An installer levels a floor-standing battery stack by turning four of these screws with a spanner. Heights count from the floor, with the foot at mid travel.

The screw stands in a foot pad whose top is at 18 mm, in a through hole 8.9 mm wide and 10 mm long. It turns in a fixed M10 x 1.5 nut at 39 to 47 mm, with a 5 mm lock nut below that. The nut is welded under the stack's base plate, which is 3 mm thick, with its top at 50 mm; the plate's hole over the nut is 12.5 mm wide, and the stop ring passes through it.

The foot moves 7.5 mm down. It moves up 7.5 mm at the front corners and 9.8 mm at the rear ones, where the stack closes the space above at 64.9 and 67.2 mm.

A stop ring (6 mm bore, 12 mm outside, 0.7 mm thick) is slipped on from the side, above the nut, and must land on the nut at full extension. The load is 500 N downward. Garage floors are damp. Yearly need: 80,000.

All the steps lie on one axis, so I cold head the stud from C10C wire: the point is extruded, the hexagon upset, and thread and groove rolled. Zinc plating protects it on a damp floor.

The hexagon, 12 mm across flats and 4 mm high, takes the spanner and also rests on the pad. It bears on 125 - 62 = 63 mm², so 500 N gives 8 MPa. Below it, a 9 mm spigot is pressed into the 8.9 mm hole.

The thread runs from 23.8 to 53.5 mm. With the foot fully out, 7 of the nut's 8 mm are still engaged. With a rear foot fully in, the thread begins at 33.6 mm, just below the lock nut.

The point is 7 mm thick, so it passes through the M10 nut before the ring goes on. Its groove lies at 54.5 mm, 7.5 mm above the nut, which sets the downward travel. The tip ends at 57.4 mm and reaches the stack only at the end of the upward travel.

CAD program (OpenSCAD, mm):

```openscad
// Foot stud. Its knurled spigot is pressed into the pad. A ring in the groove of its point stops it on the weld nut.

$fn = 96;

FLOOR_GAP = 50;
FOOT_PAD_H = 18;
FOOT_FLATS = 12;
FOOT_HEX_Z = 22;
STUD_BLANK_D = 9;
SPIGOT_L = 10;
FOOT_TRAVEL = 7.5;
FOOT_POINT_D = 7;
THREAD_D = 10;
// DIN 6799
RING_GROOVE = 6;
RING_D = 12;
RING_T = 0.7;
BASE_T = 3;
RING_Z = FLOOR_GAP - BASE_T + FOOT_TRAVEL;
FOOT_H = RING_Z + RING_T + 2.2;
FOOT_THREAD = [FOOT_HEX_Z + 1.8, RING_Z - 1];
eps = 0.01;

// Half section of the foot's stud before it is rolled, from its point down: shank, hexagon and spigot.
module stud_profile() {
    point = FOOT_POINT_D / 2;
    shaft = STUD_BLANK_D / 2;
    corner = 0.58 * FOOT_FLATS;
    top = FOOT_H;
    low = FOOT_PAD_H - SPIGOT_L;
    polygon([
        [0, top], [point - 0.2, top], [point, top - 0.2],
        [point, FOOT_THREAD[1] + 0.6], [shaft, FOOT_THREAD[1]],
        [shaft, FOOT_HEX_Z + 0.3], [shaft + 0.3, FOOT_HEX_Z],
        [corner, FOOT_HEX_Z], [corner, FOOT_PAD_H], [shaft, FOOT_PAD_H],
        [shaft, low + 1], [shaft - 0.5, low], [0, low]
    ]);
}

module hexagon(flats, z0, z1) {
    translate([0, 0, z0])
        cylinder(r = flats / 2 / cos(30), h = z1 - z0, $fn = 6);
}

module make_sleeve(bore, outside, high) {
    difference() {
        cylinder(d = outside, h = high);
        translate([0, 0, -eps])
            cylinder(d = bore, h = high + 2 * eps);
    }
}

difference() {
    union() {
        intersection() {
            rotate_extrude() stud_profile();
            hexagon(FOOT_FLATS, 0, 2 * RING_Z);
        }
        // Rolled thread
        translate([0, 0, FOOT_THREAD[0]])
            cylinder(d = THREAD_D, h = FOOT_THREAD[1] - FOOT_THREAD[0]);
    }
    // Ring groove
    translate([0, 0, RING_Z])
        make_sleeve(RING_GROOVE, RING_D, RING_T + 0.05);
}
```
